- This is the fixed rear part of a drive unit's hood; a hinged lid covers the rest.
- Datum: the frame's rear top edge, in the middle. x forward, y across, z up.
- Frame: 650 wide. Its top rails have M5 nuts at x = 130, y = ±293. Ground beams lie 485 below the frame's top.
- Rear panel: 2 mm thick, outside the frame, from x = -2 to 0.
- Hinge: axis at x = 320, with an undrilled aluminium leaf, 600 long and 1.2 thick, that lies on top. The lid swings up 90 degrees, and its edge follows the cover's with a 4 mm gap.
- Antenna: an M12 stud through the +y side at x = 120, z = -75.
- Two gas springs of 100 N each push the lid up.
- Mechanics reach the electrics from the sides. Rain and sun.
- 40 a year.

The cover has to keep rain off, carry a hinge, and leave the electrics within reach. A single U of 2 mm aluminium, 660 wide, does this with two folds. It weighs a third of steel and slips over the frame with 3 mm at each side.

The top is 320 long and ends 2 mm behind the hinge's axis. The skirts drop 465 mm and stop 20 mm above the ground beams. Their front edges slope back by about 200 mm toward the bottom, so the open lid uncovers more of the electrics. The lid's edge moves forward from that slope as it opens, and doesn't rub.

Two 5.5 mm holes take the screws, and one 13 mm hole in the +y skirt takes the antenna. At this size the edges are brushed to a 0.3 mm break.

CAD program (CadQuery, mm):

```python
"""Drive cover. The origin is the middle of the frame's front top edge, 1220 ahead of the brief's datum; the axes point the same way."""

import cadquery as cq

CLEAR = {3: 3.2, 5: 5.5, 6: 6.6, 8: 9, 10: 11, 12: 13}  # clearance holes by thread
EDGE_BREAK = 0.3  # brushed onto cut edges that hands meet, on pieces too large to tumble
DRIVE_LENGTH = 1220
TOP_RAIL_Y = 293
FLOOR_X = -DRIVE_LENGTH / 2
COVER_T, COVER_R, COVER_W, COVER_DROP = 2, 3, 660, 467
HINGE_X, HINGE_GAP, SEAM_FOOT_X, SEAM_KNEE = -900, 2, -1100, 12
COVER_SCREWS = [(-1090, y) for y in (-TOP_RAIL_Y, TOP_RAIL_Y)]
DRIVE_ANTENNA = (-1100, -75)


def block(width, top, radius):
    """A long block along X, its two upper edges rounded."""
    return (
        cq.Workplane("XY", origin=(FLOOR_X, 0, top - COVER_DROP))
        .box(2 * DRIVE_LENGTH, width, COVER_DROP, centered=(True, True, False))
        .faces(">Z")
        .edges("|X")
        .fillet(radius)
    )


def hood(outline):
    """A top with two skirts, cut to an outline of (x, z); its underside lies on z = 0."""
    side = cq.Workplane("XZ").polyline(outline).close().extrude(COVER_W, both=True)
    return (
        block(COVER_W, COVER_T, COVER_R + COVER_T)
        .cut(block(COVER_W - 2 * COVER_T, 0, COVER_R))
        .intersect(side)
    )


def seam(shift):
    return [(HINGE_X + shift, SEAM_KNEE), (HINGE_X + shift, -SEAM_KNEE), (SEAM_FOOT_X + shift, -COVER_DROP)]


back = -DRIVE_LENGTH - COVER_T
bend_length = HINGE_X - HINGE_GAP - back

cover = hood([(back, SEAM_KNEE), (back, -COVER_DROP), *reversed(seam(-HINGE_GAP))])

# The cut outline, on both sides: all but the edges across the sheet and the bend lines
cover = (
    cover.edges()
    .filter(lambda e: all(abs(e.Length() - length) > 0.01 for length in (COVER_T, bend_length)))
    .chamfer(EDGE_BREAK)
)

screw_holes = cq.Workplane("XY").pushPoints(COVER_SCREWS).circle(CLEAR[5] / 2).extrude(COVER_T)
antenna_hole = (
    cq.Workplane("XZ", origin=(DRIVE_ANTENNA[0], COVER_W / 2, DRIVE_ANTENNA[1]))
    .circle(CLEAR[12] / 2)
    .extrude(COVER_T)
)

result = cover.cut(screw_holes).cut(antenna_hole)
```
